This is the upright body of a steering knuckle on a light outdoor vehicle. It turns on a fixed kingpin, 20 mm across, between two lugs, and carries the wheel's stub axle.

From the lower lug's upper face:
- The upper lug's face is 79 mm up.
- The stub axle is a 30 mm round bar, square to the kingpin, with its axis 49 mm up. It is welded on, and its whole end face should bear.
- Two flanged bushes, 26 mm outside, go in from the ends, 17 mm deep. Their flanges are 3 mm thick and run on the lugs, with 1 mm of play in all.
- A steering arm is welded on at the rear, at the stub's height.
- The wheel's load and side force tilt the part with up to 165 N m.
- Mud and water get everywhere.

We need 160 a year.

The length follows from the lugs: 79 less two flanges of 3 and 1 mm of play leaves 72 mm.

The outside diameter comes from the stub's seat. I want a flat that takes the stub's full end, so a 30.2 mm pocket is milled into the side, 45 mm above the barrel's lower end. On a 45 mm barrel the surface at the pocket's edge stands 16.7 mm from the axis, so a floor at 16.5 gives a whole circle and still leaves 3.5 mm of metal over the bore. On a 40 mm barrel the floor would have to lie at 13, which is the bore itself.

S235 welds easily and is strong enough with a wall of 9.5 mm. The barrel is turned, and bored to 25 mm for a start. Welding on the stub and the arm pulls the bore out of true, so it is finished after welding, in one setting and square to the stub, and both bushes share an axis. The bore is 25.96, a press fit for the bushes, which are reamed in line afterwards. The outside is painted.

Mud and water reach the bushes through the end play, and a plain barrel would leave no way to grease them. So it has an M6 tapped hole for a grease nipple, through the front wall 25 mm above the lower end. The hole opens into the 38 mm between the bushes and is clear of both welds, and fresh grease pushes the dirt out past the flanges. It is drilled after welding, because the left and right knuckles are mirror images; the model shows the right one.

The model, in CadQuery:

```python
"""Knuckle barrel. z = 0 is its lower end, 4 mm above the lower lug's upper face; the stub points to +x. AXLE_Z and BARREL_Z are heights above the ground."""

import cadquery as cq

TYRE_D = 340
AXLE_Z = TYRE_D / 2
BARREL_D = 45
BARREL_L = 72
BARREL_Z = 125
BUSH_D = 26
STUB_D, STUB_ROOT = 30, 16.5
NIPPLE_D, NIPPLE_Z = 6, 25  # M6, drawn at the thread's outside diameter

barrel = (
    cq.Workplane("XY")
    .circle(BARREL_D / 2)
    .circle((BUSH_D - 0.04) / 2)  # the bushes are reamed in line once pressed in
    .extrude(BARREL_L)
    .faces("|Z")
    .edges()
    .chamfer(0.5)
)

# the stub's seat
seat = (
    cq.Workplane("YZ", origin=(STUB_ROOT, 0, AXLE_Z - BARREL_Z))
    .circle((STUB_D + 0.2) / 2)
    .extrude(BARREL_D - STUB_ROOT)
)

# for the grease nipple; the front is -y on the right knuckle, and +y on the left, which is drilled there instead
nipple = cq.Workplane("XZ", origin=(0, 0, NIPPLE_Z)).circle(NIPPLE_D / 2).extrude(BARREL_D)

result = barrel.cut(seat).cut(nipple)
```
